- The fixed, internally toothed ring of a 100:1 strain wave gear. Heights start at its rear face.
- Flexible cup: 200 outer teeth, module 0.175, 35.2 mm over the tips, at heights 3 to 9.5. An oval bearing, 3.5 to 9.5, lifts its rim 0.175 mm at two opposite places. Above the teeth the cup sweeps 34.9 mm.
- Housing in front, face at 10: 40 H6 bore with 6 mm free; six M3 threads on a 48 circle from 0°; two 3.1 mm holes on the same circle at 15° and 195°.
- Rear ring behind: 40 mm spigot, 3.3 long; four M3 screws on a 48 circle from 45°, reaching in 5; a 3 mm dowel on the same circle at 90°, standing out 3.
- It holds 54 N m, centred within 0.005 mm of the housing's bore, and keeps grease in.
- The shop's finest hob is module 0.3. Make 1,500 a year.

Ring and cup must differ by two teeth, so this ring has 202. The teeth are broached.

The tips stand on 35.12 mm. The cup's lifted teeth reach 17.775 mm radius, so they engage by 0.215; at the short axis they clear by 0.135. A 40 mm recess, 3.5 deep, starts the teeth exactly where the bearing backs the rim, and also takes the rear ring's spigot.

Ductile iron carries the teeth and the screw heads. The M3 screws can take 2 N m, or 3.3 kN each: 6 × 3.3 × 0.12 × 24 = 57 N m by friction. Two pressed dowels back that up.

Spigot and tooth bore are turned in one chucking. The spigot is ground last, held on the teeth, to 39.995 mm for a bore of 40.000. The housing's H6 bore may be up to 0.016 larger, where that size could sit 0.0105 off centre. So spigots are ground in sizes up to 40.01 and paired with measured housings at 0.01 of play at most, which keeps them within 0.005. The spigot carries an O-ring groove near its tip, and its 36.6 mm bore clears the moving cup.

The part in CadQuery (millimetres):

```python
"""Circular spline. The black band: the fixed ring gear."""

from math import copysign, cos, radians, sin, sqrt, tan
import cadquery as cq

BODY_D = 58
SPLINE_L = 10
EDGE, LEAD = 0.5, 0.3  # outside chamfers and lead-ins
GEAR_FIT = 0.005  # taken off the spigot, for a housing bore of 40.000; spigots are sorted to 0.01 of play at most, so 0.005 of offset
PITCH = {3: 0.5, 4: 0.7, 5: 0.8}
CLEAR = {3: 3.4, 4: 4.3}
POINT, MOUTH = 140, 0.2  # point of the carbide drills, chamfer of tapped holes
SPIGOT_D = 40
SPIGOT_BORE = 36.6
SPIGOT_L = 5
RECESS_L = 3.5
GROOVE_W = 1.3
GROOVE_DEPTH = 0.8
GROOVE_TIP = 0.8
BODY_PCD = 48
BODY_SCREW = 3
CBORE_D = 6
SPLINE_SCREWS = (6, 0)
REAR_SCREWS = (4, 45)
SPLINE_CBORE = 4.5
SPLINE_TAP = 6
DOWEL_D = 3
DOWEL_HOLE = 3.3
DOWEL_PLAY = 0.1
REAR_DOWEL = (1, 90)
SPLINE_DOWELS = (2, 15)  # these two carry the ring gear's torque if the joint slips
RING_TEETH = 202
ROOT_R, FLANK_R, PRESSURE_ANGLE, GAP_DEPTH = 0.11, 0.45, 8, 0.36  # S profile of both gears: a full round root that runs into a convex flank
SPLINE_TIP_D, SPLINE_ROOT_D = 35.12, 35.77
INPUT_ANGLE = -17  # a tooth gap stands here, on the long axis of the oval bearing as drawn


def half_section(*corners):
    """Outline of a turned piece from corners (diameter, height), or (diameter, height, chamfer)."""
    points = [cq.Vector(d / 2, z) for d, z, *_ in corners]
    outline = []
    for i, (_, _, *edge) in enumerate(corners):
        if edge:
            for neighbour in (points[i - 1], points[(i + 1) % len(points)]):
                outline.append(points[i] + (neighbour - points[i]).normalized() * edge[0])
        else:
            outline.append(points[i])
    return cq.Workplane("XZ").polyline([(p.x, p.y) for p in outline]).close()


def o_ring_z(z, length):
    """Middle of the groove in a spigot that stands on the face at z; a negative length points down."""
    return z + length - copysign(GROOVE_TIP + GROOVE_W / 2, length)


def spigot(z, length, fit):
    """Corners of a spigot with its O-ring groove, from the face at z to the tip."""
    d, root = SPIGOT_D - fit, SPIGOT_D - 2 * GROOVE_DEPTH
    near, far = (o_ring_z(z, length) + side * copysign(GROOVE_W / 2, length) for side in (-1, 1))
    return [(d, z), (d, near), (root, near), (root, far), (d, far), (d, z + length, LEAD)]


def on_circle(tool, pcd, pattern, z, up=True):
    """Copies of a tool on a bolt circle, in a face that looks up or down."""
    count, first = pattern
    shape = (tool if up else tool.rotate((0, 0, 0), (1, 0, 0), 180)).val()
    return (
        cq.Workplane("XY", origin=(0, 0, z))
        .polarArray(pcd / 2, first, 360, count)
        .eachpoint(lambda loc: shape.moved(loc), useLocalCoordinates=True)
    )


def tip(d):
    """Length of a drill's point."""
    return d / 2 / tan(radians(POINT / 2))


def core(size):
    return size - PITCH[size]


def drill_depth(size, thread):
    return thread + 1.6 * PITCH[size]


def ream_drill(d, depth):
    """Diameter and depth of the drilled hole under a reamer."""
    return d - 0.2, depth + 0.6


def drilled_hole(*steps, sink=0):
    """A hole of steps (diameter, depth) that ends in the drill's point, with a 90 degree mouth of diameter sink."""
    z, corners = EDGE, [(0, EDGE)]
    if sink > steps[0][0]:
        z, corners = (steps[0][0] - sink) / 2, [*corners, (sink + 2 * EDGE, EDGE)]
    for d, depth in steps:
        corners += [(d, z), (d, -depth)]
        z = -depth
    return half_section(*corners, (0, z - tip(d))).revolve(360, (0, 0, 0), (0, 1, 0))


def tapped_hole(size, thread):
    return drilled_hole((size, thread), (core(size), drill_depth(size, thread)), sink=size + 2 * MOUTH)


def dowel_hole(depth=DOWEL_HOLE, d=DOWEL_D):
    return drilled_hole((d, depth), ream_drill(d, depth), sink=d + 2 * LEAD)


def slip_hole():
    """Takes the free end of a dowel."""
    return drilled_hole((DOWEL_D + DOWEL_PLAY, DOWEL_HOLE), sink=DOWEL_D + 2 * LEAD)


def screw_hole(counterbore, through):
    return drilled_hole((CBORE_D, counterbore), (CLEAR[BODY_SCREW], through))


def tooth_gap():
    """The gap between two teeth, with its root at the origin and its mouth toward +x."""
    c, s = cos(radians(PRESSURE_ANGLE)), sin(radians(PRESSURE_ANGLE))
    x, y = ROOT_R * (1 - s), ROOT_R * c  # where root and flank meet

    def flank(h):
        return y + FLANK_R * c - sqrt(FLANK_R ** 2 - (h - x + FLANK_R * s) ** 2)

    middle, mouth = (x + GAP_DEPTH) / 2, flank(GAP_DEPTH)
    return (
        cq.Workplane("XY")
        .moveTo(x, -y)
        .threePointArc((0, 0), (x, y))
        .threePointArc((middle, flank(middle)), (GAP_DEPTH, mouth))
        .lineTo(GAP_DEPTH, -mouth)
        .threePointArc((middle, -flank(middle)), (x, -y))
        .close()
    )


SPLINE_GAPS = (RING_TEETH, INPUT_ANGLE)

top = SPLINE_L + SPIGOT_L
gap = tooth_gap().extrude(SPLINE_L).rotate((0, 0, 0), (0, 0, 1), 180)

spline = half_section(
    (SPIGOT_D, 0, LEAD), (BODY_D, 0, LEAD), (BODY_D, SPLINE_L, EDGE),
    *spigot(SPLINE_L, SPIGOT_L, GEAR_FIT), (SPIGOT_BORE, top), (SPIGOT_BORE, SPLINE_L), (SPLINE_TIP_D, SPLINE_L, EDGE),
    (SPLINE_TIP_D, RECESS_L), (SPIGOT_D, RECESS_L),
).revolve(360, (0, 0, 0), (0, 1, 0))

result = (
    spline
    .cut(on_circle(screw_hole(SPLINE_CBORE, SPLINE_L), BODY_PCD, SPLINE_SCREWS, 0, up=False))
    .cut(on_circle(tapped_hole(BODY_SCREW, SPLINE_TAP), BODY_PCD, REAR_SCREWS, 0, up=False))
    .cut(on_circle(slip_hole(), BODY_PCD, REAR_DOWEL, 0, up=False))
    .cut(on_circle(dowel_hole(), BODY_PCD, SPLINE_DOWELS, SPLINE_L))
    .cut(on_circle(gap, SPLINE_ROOT_D, SPLINE_GAPS, 0))
)
```
